- The vertical rim of a sheet-metal hood is split at a corner. This piece ties the two flanges together from behind, so that a bump at the corner doesn't spread them.
- Datum: the corner where the flanges' outer faces would meet, at mid-height of the rivets.
- The flanges are 1.9 mm thick and turn by 39.7° at the corner. Each ends 1.2 mm short of it.
- Each has two holes for 4.8 mm blind rivets, 12 mm from the corner, 13 mm above and below the datum.
- The flat part of the rim reaches from 24 mm below the datum to 25 mm above it.
- One is needed at the left corner and one at the right, which is its mirror image: 500 a year.
- Load: a bump of 200 N at the corner.
- Damp, acid air.

A small angle, folded by 39.7° to match the rim, bridges the split. It is 1.9 mm stainless 304, which lasts bare in the acid air behind the hood.

Its outer faces lie on the flanges' inner faces. Each leg reaches 24 mm from the corner, so the rivets at 12 mm sit mid-leg with metal all round. At 46 mm high it stays on the flat of the rim, 2 mm below the bend at the top.

If one leg took the whole bump, it would bend at its rivets: 200 × 12 = 2,400 N mm on 36 mm of sheet between and beside the holes, or 110 MPa. In fact both legs share it.

The piece is the same above and below its middle and on both legs, so one part fits the left corner and the right.

The model, in FreeCAD:

```python
"""Hip cleat."""

import math
import FreeCAD as App
import Part
from FreeCAD import Vector

SKIN = 1.9
RIVET_HOLE = 4.9
RIVET_INSET = 12
RIM_CORNERS = [(0, -603), (427, -428), (568, -90), (530, 289), (250, 565)]  # the left half, from the nose back
RIM_RIVETS = (551, 577)
HOOD_LAP = 24
SIDES = (1, -1)  # left, right


def pierce(piece, places, d, depth=8):
    """Round holes in the piece that is being built, square to each place."""
    return piece.cut([Part.makeCylinder(d / 2, 2 * depth, p - normal * depth, normal) for p, normal in places])


def polar(r, angle, z=0):
    return Vector(r * math.cos(math.radians(angle)), r * math.sin(math.radians(angle)), z)


SHOULDER, HIP, TAIL = [Vector(x, y, 0) for x, y in RIM_CORNERS[2:]]
before = HIP - SHOULDER
after = TAIL - HIP

half = math.degrees(before.getAngle(after)) / 2
legs = [(polar(1, side * (half + 90)), polar(1, side * half)) for side in SIDES]  # along the leg, and its normal
high = (RIM_RIVETS[1] - RIM_RIVETS[0]) / 2
low = Vector(0, 0, -high - 10)

# the bend has an inner radius of SKIN, and its axis lies 3 * SKIN behind both legs
axis = low - Vector(3 * SKIN / math.cos(math.radians(half)), 0, 0)
outer_ends, inner_ends = [[low + along * HOOD_LAP - normal * depth for along, normal in legs] for depth in (SKIN, 2 * SKIN)]
outer_bend, inner_bend = [[axis + polar(r, angle) for angle in (half, 0, -half)] for r in (2 * SKIN, SKIN)]

profile = Part.Wire([
    Part.LineSegment(outer_ends[0], outer_bend[0]).toShape(),
    Part.Arc(*outer_bend).toShape(),
    Part.LineSegment(outer_bend[2], outer_ends[1]).toShape(),
    Part.LineSegment(outer_ends[1], inner_ends[1]).toShape(),
    Part.LineSegment(inner_ends[1], inner_bend[2]).toShape(),
    Part.Arc(*reversed(inner_bend)).toShape(),
    Part.LineSegment(inner_bend[0], inner_ends[0]).toShape(),
    Part.LineSegment(inner_ends[0], outer_ends[0]).toShape(),
])
cleat = Part.Face(profile).extrude(Vector(0, 0, 2 * (high + 10)))
rivets = [(along * RIVET_INSET + Vector(0, 0, side * high), normal) for along, normal in legs for side in SIDES]
cleat = pierce(cleat, rivets, RIVET_HOLE, 4)

result = cleat
Part.show(result)
```
